Behind a free power turbine, one frame must hold the turbine's bearings on the engine's axis and let the exhaust past. Positions run aft from its joint with the turbine casing.

- Joint: a 286 mm casing bore, in which the last shroud ends at −2 mm. A V-band grips a rim 308 mm across, which falls to 296 mm between 4 and 6 mm.
- The bearing cartridge has a 93.9 mm body. Its 136 mm flange seats at 12 mm and has six 6.6 mm holes on a 120 mm circle.
- Three sheet parts start here: the exhaust skin, 282 mm outside, and a torque tube of 148.4 mm bore at 18 mm; a heat shield of 102 mm bore at 24 mm.
- Sealing air between tube and shield must reach the space behind the wheel, whose rim ends at −4 mm.
- Gas: 5.5 kg/s at about 480 °C. Bending: about 320 N m from joint to tube. Thrust: at most 0.1 × π × 135² = 5.7 kN aft on the cartridge. Torque: the turbine nozzles' reaction to 750 kW at 19,500 rpm, up to 750,000 / 2,042 = 367 N m from joint to tube.
- 24 a year.

The bearings sit inside the gas stream and their support outside it, so struts must cross hot gas. I cast ring, struts and hub in one piece of 310 stainless, which resists scaling at 480 °C and leaves no welds at the strut ends.

Six struts carry bending, thrust and torque. The most loaded takes up to 320 / (3 × 0.11) + 5,700 / 6 = 1.9 kN fore and aft, so each is 16 mm deep in that direction and only 7 mm thick across the flow. Alone they would see 1,900 × 28 / 176 = 300 MPa from this, and up to 367 / (6 × 0.11) × 28 / 77 = 200 MPa from the torque, which bends them across the flow. Together that is √(300² + 200²) = 360 MPa, too much for hot 310; how much the welded skin takes off them is to be tested.

Flange, seat and spigots are turned in line, which puts the bearings true to the casing.

Short spigots of 147.9 and 101.5 mm centre the tube and the heat shield for welding.

Six 2.5 mm holes at 70 mm radius, just outside the cartridge's flange, let the sealing air through to the wheel.

CAD program (CadQuery, mm):

```python
"""Exhaust frame."""

import cadquery as cq

X_EXHAUST = 1143
X_GEARBOX = 1742
SPIGOT = 2
PLAY = 0.05  # on the radius of a spigot
SHEET_PLAY = 0.25  # on the radius, in spun sheet and raw tube
TURBINE_BORE_R = 143
TURBINE_R = 148
EXHAUST_RING = 18
TUBE_R, TUBE_WALL, TUBE_LAP = 76.2, 2, 6  # the torque tube
TUBE_FLANGE = 10
LINING_R = 51
LINING_LAP = 4
LINING_GAP = 2
PURGE_HOLES = (70, 6, 0)
PURGE_D = 2.5
CARTRIDGE_R = 47
CARTRIDGE_BOLTS = (60, 6, 30)
CARTRIDGE_SEAT = 12
SNOUT = 182


def clocks(number, first=0):
    return [first + k * 360 / number for k in range(number)]


def bolt_circle(body, x, circle, d, depth):
    """Drills a circle of holes aft from x; the first is clocked from Z."""
    r, number, first = circle
    return (
        body.copyWorkplane(cq.Workplane("YZ", origin=(x, 0, 0)))
        .polarArray(r, 90 + first, 360, number)
        .circle(d / 2)
        .cutBlind(depth)
    )


def closed(outside, inside=None):
    """The section between an outside and a bore, or the axis."""
    return [*outside, *reversed(inside or [(outside[0][0], 0), (outside[-1][0], 0)])]


def turn(section):
    """Revolves a section about X."""
    return cq.Workplane("XY").polyline(section).close().revolve(360, (0, 0, 0), (1, 0, 0))


def strut(x, chord, thick, r0, r1, angle):
    return (
        cq.Workplane("XY", origin=(x, 0, r0))
        .ellipse(chord / 2, thick / 2)
        .extrude(r1 - r0)
        .rotate((0, 0, 0), (1, 0, 0), angle)
    )


TUBE_END = X_GEARBOX - SNOUT - TUBE_FLANGE - X_EXHAUST
TUBE_FIT_R, LINING_XS = TUBE_R - TUBE_WALL - SHEET_PLAY, (EXHAUST_RING + TUBE_LAP, TUBE_END - 2 * LINING_GAP)
EXHAUST_OUTSIDE = [(-SPIGOT, TURBINE_BORE_R - PLAY), (0, TURBINE_BORE_R - PLAY), (0, TURBINE_R + 6), (4, TURBINE_R + 6), (6, TURBINE_R),
                   (10, TURBINE_R), (EXHAUST_RING, 142)]
EXHAUST_INSIDE = [(-SPIGOT, 136), (EXHAUST_RING, 138)]
EXHAUST_HUB = [(-SPIGOT, 84), (EXHAUST_RING, TUBE_R + 2), (EXHAUST_RING, TUBE_FIT_R), (LINING_XS[0], TUBE_FIT_R),
               (LINING_XS[0], LINING_R - SHEET_PLAY), (LINING_XS[0] + LINING_LAP, LINING_R - SHEET_PLAY)]
EXHAUST_DISH = [(-SPIGOT, 79), (CARTRIDGE_SEAT, 72), (CARTRIDGE_SEAT, CARTRIDGE_R + 1), (CARTRIDGE_SEAT + 1, CARTRIDGE_R),
                (LINING_XS[0] + LINING_LAP, CARTRIDGE_R)]
EXHAUST_STRUTS = (8, 16, 7, 77, 140)  # x, chord, thickness, from and to which radius


def exhaust_frame_body():
    section = closed(EXHAUST_OUTSIDE, EXHAUST_INSIDE)
    ring = (
        cq.Sketch()
        .polygon([*section, section[0]])
        .vertices(cq.selectors.NearestToPointSelector((6, TURBINE_R, 0)))
        .fillet(1)
    )
    frame = cq.Workplane("XY").placeSketch(ring).revolve(360, (0, 0, 0), (1, 0, 0))
    frame = frame.union(turn(closed(EXHAUST_HUB)))
    for angle in clocks(6):
        frame = frame.union(strut(*EXHAUST_STRUTS, angle))
    # the roots of the struts
    frame = frame.edges("not(%LINE or %CIRCLE)").fillet(1.5)
    return frame.cut(turn(closed(EXHAUST_DISH)))


frame = exhaust_frame_body()
frame = bolt_circle(frame, CARTRIDGE_SEAT, CARTRIDGE_BOLTS, 6, 14)
frame = bolt_circle(frame, CARTRIDGE_SEAT, PURGE_HOLES, PURGE_D, LINING_XS[0] - CARTRIDGE_SEAT)

result = frame
```
